- Purpose: give a sprung prosthetic foot the shape of a left foot, so that it fills a shoe and passes load to the ground.
- Datum: the floor, under the knee axis, x toward the toes. The sound foot to match is 303 mm long.
- Inside lies a flat metal spring, 3 mm thick, from x −59 to 187. Its underside is about 7 mm up at the heel and 5 mm at the ball, and its last 22 mm turn up by 16°. It is 34 mm wide at the heel's middle, 18 mm at the arch and 36 mm under the toes.
- Two upright leaves, up to 32 mm wide, rise from it and leave through the top about 95 mm up. They need room to flex.
- A foam wedge, 28 mm wide, is glued on the flat spring from x −51 to 10 and fills the heel up to the rear leaf. The shell must stay clear of it.
- Load: 1,334 N through the spring at the ball or the heel.
- The shell must stay on in walking, yet be replaceable without tools.
- 6,000 a year, in damp shoes.

The shell should yield like a foot and stretch over a spring longer than its own mouth, so it is moulded in TPU. A last in two parts forms the inside: the heel block lifts out through the mouth and lets the forepart draw back.

The wall is 1.8 mm, and 3 mm round the toes. It doesn't carry the wearer. A solid pad follows the spring's underside from heel to toe and passes the load straight down; 1,334 N over some 36 × 60 mm at the ball is about 0.6 MPa.

Three features hold the spring without fasteners. Its tip sticks 12 mm deep under two webs, its heel snaps under a 6 mm ledge, and four pairs of ribs keep it from moving sideways.

The mouth has a thickened lip and is about 50 mm wide, so the leaves flex freely. Outside, the shell is 303 mm long and 94 mm wide, with five toes.

The part in CadQuery (millimetres):

```python
"""Foot shell."""

import math
import cadquery as cq

TUBE_X = 4  # shin tube ahead of the knee axis
FOOT_ROWS = [(-57, 94, 56, 99.5, -31, 31, 0.5, 2.3, 2.1), (-63, 72, 60, 95, -32, 32, 0.46, 2.3, 2.1), (-69, 49, 63, 91.5, -33, 33, 0.42, 2.4, 2.1),
             (-73, 26, 66, 88.5, -34, 34, 0.38, 2.6, 2.1), (-69, 9, 69, 85.5, -35, 35, 0.34, 2.9, 2.1), (-52, 0.5, 72, 83, -35, 36, 0.32, 3.2, 2.1),
             (-25, 0, 76, 80, -35, 37, 0.32, 3.5, 2.1), (10, 2.5, 82, 75.5, -34, 39, 0.34, 3.5, 2.1), (48, 4.5, 92, 69.5, -35, 42, 0.35, 3.5, 2.1),
             (85, 2.5, 107, 61, -39, 45, 0.36, 3.8, 2.1), (120, 0, 126, 51, -45, 47, 0.38, 4, 2.2), (146, 0, 146, 40, -47, 46, 0.42, 4, 2.5),
             (166, 1.5, 166, 35.5, -45, 43, 0.46, 3.8, 3), (182, 4.5, 182, 33.5, -42, 33, 0.5, 3.4, 3.2)]
SHELL_WALL, TOE_WALL, SHELL_LIP, SHELL_LIP_T = 1.8, 3, 4.5, 4.5
PAD_EDGE, PAD_SLOPE, SIDE_RIBS, RIB_W = 0.5, 35, (-44, -32, 140, 160), 1.8  # the base spring lies on a solid pad from heel to toe, between four pairs of ribs
TOE_POCKET_L, TOE_WEB_Y, HEEL_CATCH, HEEL_WEB_Y, SHELL_PLAY = 12, 10, 6, 5, 0.1  # the base spring's tip sticks in two webs, its heel under a ledge
TOES = [(230, -27, -29, 28, 34.5), (224, -1.5, -5, 20, 36), (216, 12.5, 9, 20, 35), (206, 25.5, 21, 19, 33), (192, 37, 32, 18, 29)]
TOE_L, NAIL_DEPTH = 76, 0.5
ANKLE_Z = 162
ANKLE_TILT = 2.5
SEAT_X = -12
SEAT_TOP = 12.5
SPRING_T = 9
TOE_T = 9.5
BASE_T = 3
SPRING_PATH = [47, 5, (70, -19), 9.5, (42, 90), 53, (120, 16.5)]  # the rear spring's front face
REAR_TAIL = [30, 26, 17]
BASE_TOE = [(30, 16), 14]  # ahead of the rear spring it turns up into the toes
BASE_BACK = [72, (150, -6), 13, (250, 7), 93]  # its upper face, from there back
BASE_SIDE = [(-46, 15), (-6, 17), (45, 10), (100, 9), (125, 18)]


def outline(x0, z0, x1, z1, y0, y1, mid, n0, n1):
    """A rounded section that spans from (x0, z0) to (x1, z1) and from y0 to y1. n: 2 is an ellipse, 4 is squarish."""
    a, b = cq.Vector(x0, 0, z0), cq.Vector(x1, 0, z1)
    centre, across, edges = a + (b - a) * mid + cq.Vector(0, (y0 + y1) / 2, 0), cq.Vector(0, (y1 - y0) / 2, 0), []
    for reach, n in (((a - b) * mid, n0), ((b - a) * (1 - mid), n1)):
        turns = [(math.cos(k * math.pi / 120), math.sin(k * math.pi / 120)) for k in range(121)]
        fine = [centre + (across * c + reach * s) * (abs(c) ** n + abs(s) ** n) ** (-1 / n) for c, s in turns]
        run = [0]
        for p, q in zip(fine, fine[1:]):
            run.append(run[-1] + (q - p).Length)
        points = [fine[0]]
        for k in range(1, 12):
            s = run[-1] * k / 12
            i = max(j for j, r in enumerate(run) if r <= s)
            points.append(fine[i] + (fine[i + 1] - fine[i]) * ((s - run[i]) / (run[i + 1] - run[i])))
        points.append(fine[-1])
        way = reach.normalized() * (run[-1] / 12)
        edges.append(cq.Edge.makeSpline(points, tangents=[way, way * -1], parameters=list(range(13)), scale=False))
    return cq.Wire.assembleEdges(edges)


def even(rows, count):
    """Rows at even steps, on smooth curves through the given ones."""
    steps = [max(math.dist(a[:2], b[:2]), math.dist(a[2:4], b[2:4]), abs(a[4] - b[4]), abs(a[5] - b[5])) for a, b in zip(rows, rows[1:])]
    rates = [[(v - u) / h for u, v in zip(a, b)] for a, b, h in zip(rows, rows[1:], steps)]
    slopes = [rates[0], *([2 * p * q / (p + q) if p * q > 0 else 0 for p, q in zip(a, b)] for a, b in zip(rates, rates[1:])), rates[-1]]
    out = []
    for i in range(count):
        s, k = i * sum(steps) / (count - 1), 0
        while k < len(steps) - 1 and s > steps[k]:
            s, k = s - steps[k], k + 1
        t, h = s / steps[k], steps[k]
        out.append([(1 + 2 * t) * (1 - t) ** 2 * a + t * (1 - t) ** 2 * h * p + t * t * (3 - 2 * t) * b + t * t * (t - 1) * h * q
                    for a, b, p, q in zip(rows[k], rows[k + 1], slopes[k], slopes[k + 1])])
    return out


def inset(rows, wall):
    """The same rows, one wall further in."""
    out = []
    for k, (x0, z0, x1, z1, y0, y1, mid, n0, n1) in enumerate(rows):
        before, after, span = rows[max(k - 1, 0)], rows[min(k + 1, len(rows) - 1)], math.hypot(x1 - x0, z1 - z0)
        u, v = (x1 - x0) / span, (z1 - z0) / span
        ways = [(after[i] - before[i], after[i + 1] - before[i + 1]) for i in (0, 2)]
        a, b = (wall * math.hypot(dx, dz) / abs(dx * v - dz * u) for dx, dz in ways)
        run = (math.hypot(*ways[0]) + math.hypot(*ways[1])) / 2
        c, d = (wall * math.hypot(1, (after[i] - before[i]) / run) for i in (4, 5))
        out.append((x0 + u * a, z0 + v * a, x1 - u * b, z1 - v * b, y0 + c, y1 - d, (mid * span - a) / (span - a - b), n0, n1))
    return out


def domed(rows, depth):
    """Rows that run along x, with a dome of that depth on the last."""
    x, z0, _, z1, y0, y1, *rest = rows[-1]
    y, z = (y0 + y1) / 2, z0 + (z1 - z0) * rest[0]
    rings = [(x + depth * math.sqrt(1 - f * f), f) for f in (0.95, 0.85, 0.7, 0.5, 0.3, 0.15)]
    return [*rows, *((at, z + (z0 - z) * f, at, z + (z1 - z) * f, y + (y0 - y) * f, y + (y1 - y) * f, *rest) for at, f in rings)]


def lofted(rows):
    return cq.Workplane(obj=cq.Solid.makeLoft([outline(*row) for row in rows]))


def tilted(x, z, angle):
    """A plane through (x, 0, z) whose z leans back by angle."""
    lean = math.radians(angle)
    return cq.Plane(origin=(x, 0, z), xDir=(math.cos(lean), 0, math.sin(lean)), normal=(-math.sin(lean), 0, math.cos(lean)))


SIDES = 1, -1


def ray(length, heading):
    """A step of that length along a heading."""
    return cq.Vector(length * math.cos(math.radians(heading)), length * math.sin(math.radians(heading)), 0)


def walk(start, heading, path, left=0):
    """The points that a path passes: the start, each straight's end, and each bend's middle and end. left: how far beside it."""
    point = cq.Vector(start[0], start[1], 0)
    out = [[point + ray(left, heading + 90)]]
    for step in path:
        out.append([])
        if isinstance(step, tuple):
            radius, angle = step
            radius = math.copysign(radius, angle)
            centre = point + ray(radius, heading + 90)
            for _ in range(2):
                heading += angle / 2
                point = centre - ray(radius, heading + 90)
                out[-1].append(point + ray(left, heading + 90))
        else:
            point = point + ray(step, heading)
            out[-1].append(point + ray(left, heading + 90))
    return out


def band(one, other):
    """All that lies, seen from the side, between two walks."""
    back = [[*step[:-1], before[-1]] for before, step in zip(other, other[1:])][::-1]
    side = cq.Workplane("XZ").moveTo(one[0][-1].x, one[0][-1].y)
    for *middle, end in [*one[1:], other[-1][-1:], *back]:
        if middle:
            side = side.threePointArc((middle[0].x, middle[0].y), (end.x, end.y))
        else:
            side = side.lineTo(end.x, end.y)
    return side.close().extrude(50, both=True)


def both_sides(plan):
    """An outline from its places and half widths."""
    return [*plan[::-1], *((x, -y) for x, y in plan)]


FOOT = tilted(TUBE_X, ANKLE_Z, ANKLE_TILT)  # place and lean of the metal adapter above the shell, to which the upright leaves are bolted
SPRING_HEADING = ANKLE_TILT - 90
SPRING_START = [FOOT.toWorldCoords((SEAT_X - SPRING_T, 0, SEAT_TOP)).toTuple()[k] for k in (0, 2)]
SPRING_POINTS = walk(SPRING_START, SPRING_HEADING, SPRING_PATH)
TOE_X, TOE_Z = SPRING_POINTS[-1][-1].x, SPRING_POINTS[-1][-1].y - TOE_T  # where the springs run level, on the base spring
REAR_TIP = TOE_X + sum(REAR_TAIL)
BASE_START, BASE_RISE = walk((REAR_TIP, TOE_Z), 0, BASE_TOE)[-1][-1], BASE_TOE[0][1]
BASE_PATH = [BASE_TOE[1], (BASE_TOE[0][0], -BASE_RISE), *BASE_BACK]
BASE_TIP = tilted(BASE_START.x, BASE_START.y, BASE_RISE)


def base_face(depth=0, longer=0):
    """A walk so far under the base spring's upper face, and so much longer at both ends."""
    start = BASE_TIP.toWorldCoords((longer, 0, 0))
    return walk((start.x, start.z), 180 + BASE_RISE, [BASE_PATH[0] + longer, *BASE_PATH[1:-1], BASE_PATH[-1] + longer], depth)


BASE_HEEL = base_face()[-1][-1]
BASE_PLAN = [(BASE_HEEL.x - 1, 10), *BASE_SIDE, (BASE_START.x + 2, BASE_SIDE[-1][1])]


def under_base(start, end, longer=0):
    """The layer between two depths under the base spring's upper face."""
    return band(base_face(start, longer), base_face(end, longer))


def toe_body(tip, y, root_y, width, height, wall):
    """One toe: it starts inside the forefoot and ends in a dome."""
    stations = [(TOE_L, 6, height - 7, 0.75), (54, 4.4, height - 1, 0.97), (34, 6.5, height, 1), (0.3 * width, 11.5, height - 4.5, 0.92)]
    rows = []
    for back, under, over, full in stations:
        back, middle = back + wall * (back < TOE_L) / 2, y + (root_y - y) * back / TOE_L
        rows.append((tip - back, under, tip - back, over, middle - width / 2 * full, middle + width / 2 * full, 0.5, 2.5, 2.4))
    return lofted(domed(inset(even(rows, 14), wall), max(0.3 * width - wall, 2)))


def toenail(tip, y, root_y, width, height):
    """The shallow bed of a nail."""
    return (
        cq.Workplane("XY", origin=(tip - 0.5 * width, y + (root_y - y) * 0.5 * width / TOE_L, height - 11))
        .box(0.55 * width, 0.5 * width, 15, centered=(True, True, False))
        .edges("|Z")
        .fillet(0.2 * width)
        .cut(toe_body(tip, y, root_y, width, height, NAIL_DEPTH))
    )


def foot_body(wall):
    rows = inset(even(FOOT_ROWS, 34), wall)
    if wall:  # the room ends under the rim
        rows[0] = [(a + b) / 2 for a, b in zip(rows[0], rows[1])]
    return lofted(domed(rows, 14 - wall))


def shell_outside():
    shell = foot_body(0).faces(">Z").edges().fillet(1.5)
    for toe in TOES:
        shell = shell.union(toe_body(*toe, 0).cut(toenail(*toe)))
    return shell


def shell_inside():
    """The shell's skin, one wall further in."""
    room = foot_body(SHELL_WALL)
    for toe in TOES:
        room = room.union(toe_body(*toe, TOE_WALL))
    return room


def shell_ribs():
    """What carries the base spring and holds it in the shell."""
    heel, plan = BASE_HEEL.x, [*BASE_PLAN[:-1], (240, BASE_PLAN[-1][1])]
    ribs = (
        cq.Workplane("XY")
        .pushPoints([(x, 0) for x in SIDE_RIBS])
        .box(RIB_W, 100, 40)
        .intersect(under_base(0, BASE_T + 12))
        .cut(cq.Workplane("XY").polyline(both_sides([(x, half + 2 * SHELL_PLAY) for x, half in plan])).close().extrude(30))
    )

    # the pad widens toward the floor, and runs on into the heel and the toes
    sections = []
    for z in (TOE_Z - BASE_T + 14, TOE_Z - BASE_T - 6):
        flare = PAD_EDGE + (TOE_Z - z) * math.tan(math.radians(PAD_SLOPE)) * (z < TOE_Z)
        points = both_sides([(x, half + flare) for x, half in [(heel - 20, plan[0][1]), *plan[1:]]])
        sections.append(cq.Wire.makePolygon([cq.Vector(x, y, z) for x, y in points], close=True))
    pad = cq.Workplane(obj=cq.Solid.makeLoft(sections, True)).intersect(under_base(BASE_T, BASE_T + 14, 30))
    ribs = ribs.union(pad)

    # the toe pocket; its webs run on to the front, so that the last draws back
    for side in SIDES:
        web = (
            cq.Workplane(cq.Plane(origin=BASE_TIP.toWorldCoords((0, side * TOE_WEB_Y, 0)), xDir=BASE_TIP.xDir, normal=(0, -1, 0)))
            .polyline([(8 - TOE_POCKET_L, 40), (-TOE_POCKET_L, 2), (2 - TOE_POCKET_L, SHELL_PLAY), (SHELL_PLAY, SHELL_PLAY), (SHELL_PLAY, -10), (60, -10), (60, 40)])
            .close()
            .extrude(RIB_W / 2, both=True)
        )
        ribs = ribs.union(web)

    ledge = cq.Workplane("XY", origin=(heel + HEEL_CATCH - 25, 0, BASE_HEEL.y + 2 * SHELL_PLAY)).box(25, 24, 3, centered=(False, True, False))
    heel_webs = (
        cq.Workplane("XY", origin=(heel - SHELL_PLAY - 20, 0, BASE_HEEL.y + 1 - 15))
        .pushPoints([(0, side * HEEL_WEB_Y) for side in SIDES])
        .box(20, RIB_W, 15, centered=(False, True, False))
    )
    return ribs.union(ledge).union(heel_webs)


def shell_room():
    (x0, z0, x1, z1, *_) = FOOT_ROWS[0]
    above = (
        cq.Workplane(cq.Plane(origin=(x0, 0, z0 - SHELL_LIP_T), xDir=(x1 - x0, 0, z1 - z0), normal=(z0 - z1, 0, x1 - x0)))
        .box(700, 200, 50, centered=(True, True, False))
    )
    return shell_inside().cut(above).cut(shell_ribs())  # the room ends here, which leaves the mouth a thick lip


def shell_mouth(height=6):
    """The opening in the rim."""
    rim = outline(*inset(even(FOOT_ROWS, 34), SHELL_LIP)[0])
    return cq.Workplane(obj=cq.Solid.extrudeLinear(rim.moved(cq.Location(cq.Vector(0, 0, -8))), [], cq.Vector(0, 0, 8 + height)))


result = shell_outside().cut(shell_room()).cut(shell_mouth())
```
